A 200 kHz sonar array must hear its front and not its back. Behind its rows lies a 6 mm steel reflector, and this layer separates that steel from the housing.
- It lies on the floor of a pocket, 470 x 52 mm with 8 mm corners, under the reflector. Potting resin fills the gaps.
- It must be a poor path for sound from 188 to 216 kHz.
- It must still work at 20 MPa, so it may not crush.
- Wires come up through the floor at two places. From the pocket's centre, along and across, these are (20, −8) and (−20, 14) mm.
- At the first they fan out to rows that span 22 mm across; at the second they go to one row, 6 mm wide.
- 24 a year.

Sound turns back where a soft layer meets a hard one, so I want rubber under the steel. Foam would do this best at the surface, but at 20 MPa its cells collapse. Solid neoprene hardly changes in volume.

It is 2 mm thick. At about 1,600 m/s a quarter wave at 200 kHz is 1,600 / 200,000 / 4 = 2 mm, and the layer works best near that.

The outline is 469.2 x 51.2 mm, so it drops into the pocket with 0.4 mm all round for the resin. Two windows let the wires through. Each is 10 mm long, and as wide as the rows it serves: 22 and 6 mm. Larger ones would let more resin bridge the steel to the housing. A water jet cuts outline and windows from sheet in one go, with no die to pay for. It must not be a laser: neoprene contains chlorine, and burning it gives off hydrogen chloride, which is toxic and corrodes the machine.

The part in OpenSCAD (millimetres):

```openscad
// Decoupler.

$fn = 96;

POCKET_L = 470;
POCKET_W = 52;
POCKET_R = 8;
DECOUPLER_T = 2;
BAFFLE_PLAY = 0.4;
RECEIVE_W = 3.25;
RECEIVE_PITCH = 3.75;
TRANSMIT_W = 6;
TRANSMIT_V = 14;
NEST_R = 2.5;
FEED_X = 20;
FEED_D = 10;
RESIN_WAY = 2;
RECEIVE_V = -8;
SPACER_T = RECEIVE_PITCH - RECEIVE_W;
NESTS = [
    [FEED_X, RECEIVE_V, 6 * RECEIVE_PITCH - SPACER_T],
    [-FEED_X, TRANSMIT_V, TRANSMIT_W]
];  // x of the feed, middle, width of what lies in it

thickness = DECOUPLER_T;

module rounded_rectangle(length, width, r) {
    offset(r = r)
        square([length - 2 * r, width - 2 * r], center = true);
}

// The windows for the wires. Each reaches past its rows by reach on both sides; in this layer that is 0.
module feeds(reach = RESIN_WAY) {
    for (nest = NESTS)
        translate([nest[0], nest[1]])
            rounded_rectangle(FEED_D, nest[2] + 2 * reach, NEST_R);
}

linear_extrude(height = thickness)
    difference() {
        rounded_rectangle(POCKET_L - 2 * BAFFLE_PLAY, POCKET_W - 2 * BAFFLE_PLAY, POCKET_R);
        feeds(0);
    }
```
